Holds a stepper motor that drives a robot's wheel through a toothed belt, and lets the belt be tensioned.
- Datum: x = 0 at the motor's mounting face, shaft toward +x; z = 0 at the base plate's top; y = 0 at the shaft.
- Motor: NEMA 23, 56.4 mm square, 38.1 mm pilot, four 5.1 mm holes on a 47.14 mm square. Shaft axis at z = 40. Its screws are M4, put in from the motor's side.
- A pulley of 23 mm diameter starts at x = 4.
- The base plate has two slots for M4 screws from below, at x = 20, y ±20. They allow 6 mm of travel along y.
- The belt pulls with up to 120 N along y.
- Indoor use, behind covers. 200 a year.

The pulley starts 4 mm in front of the motor's face. Its 23 mm would pass inside the 38.5 mm pilot hole, but the belt, which runs off it along y, would not, so the upright has to end behind the belt. Aluminium 5052-H32 of 3 mm stops 1 mm short even of the pulley, and a single bend gives face and foot in one piece, laser-cut and powder-coated.

The foot points toward the shaft's side, under the pulley, where the slots are. The belt's 120 N acts 40 mm up and tries to tip the bracket along the slots. The two foot screws stand 40 mm apart, so the one that is pulled sees 120 x 40 / 40 = 120 N, little for an M4.

The upright is 62 mm wide and 73 mm high, which backs the whole motor flange. Its pilot hole is 38.5 mm, so the pilot centres the motor. The six screw holes are 5.4 mm, for pressed-in M4 nuts: the fitter turns every screw from the motor's side or from below, and needs no spanner behind the belt.

The part in OpenSCAD (millimetres):

```openscad
// Motor bracket. The motor's face lies on x = 0, the foot on z = 0.

$fn = 96;

SIDES = [-1, 1];
CLINCH_4 = 5.4;  // self-clinching M4 nuts: shank
CHASSIS_T = 3;
CHASSIS_R = 4;
CHASSIS_Z = 27;
FLOOR_Z = CHASSIS_Z + CHASSIS_T;
MOTOR_BOLTS = 47.14;
MOTOR_PILOT = 38.1;
PILOT_PLAY = 0.4;
MOTOR_Z = 70;
BRACKET_W = 62;
BRACKET_FOOT = 29;
BRACKET_SCREW = [20, 20];

t = CHASSIS_T;
r = CHASSIS_R;
half = BRACKET_W / 2;
centre = MOTOR_Z - FLOOR_Z;
top = centre + half + 2;

function arc(c, r, a0, a1, n = $fn / 4) =
    [for (i = [0:n]) let (a = a0 + (a1 - a0) * i / n) c + r * [cos(a), sin(a)]];

// The bent sheet from the side: x, z
module section() {
    bend = [r + t, r + t];
    polygon(concat(
        [[BRACKET_FOOT, 0], [BRACKET_FOOT, t]],
        arc(bend, r, 270, 180),
        [[t, top], [0, top]],
        arc(bend, r + t, 180, 270)
    ));
}

// The foot from above: x, y
module foot() {
    difference() {
        polygon([
            [0, -half], [BRACKET_FOOT - 4, -half], [BRACKET_FOOT, 4 - half],
            [BRACKET_FOOT, half - 4], [BRACKET_FOOT - 4, half], [0, half]
        ]);
        for (k = SIDES)
            translate([BRACKET_SCREW[0], k * BRACKET_SCREW[1]])
                circle(d = CLINCH_4);
    }
}

// The motor's face from the front: y, z
module face() {
    difference() {
        polygon([
            [-half, 0], [half, 0], [half, top - 3],
            [half - 3, top], [3 - half, top], [-half, top - 3]
        ]);
        translate([0, centre]) {
            circle(d = MOTOR_PILOT + PILOT_PLAY);  // NEMA 23 pilot
            for (i = SIDES, j = SIDES)
                translate([i, j] * MOTOR_BOLTS / 2)
                    circle(d = CLINCH_4);
        }
    }
}

intersection() {
    rotate([90, 0, 0])
        linear_extrude(BRACKET_W, center = true)
            section();
    linear_extrude(top)
        foot();
    rotate([90, 0, 90])
        linear_extrude(BRACKET_FOOT)
            face();
}
```
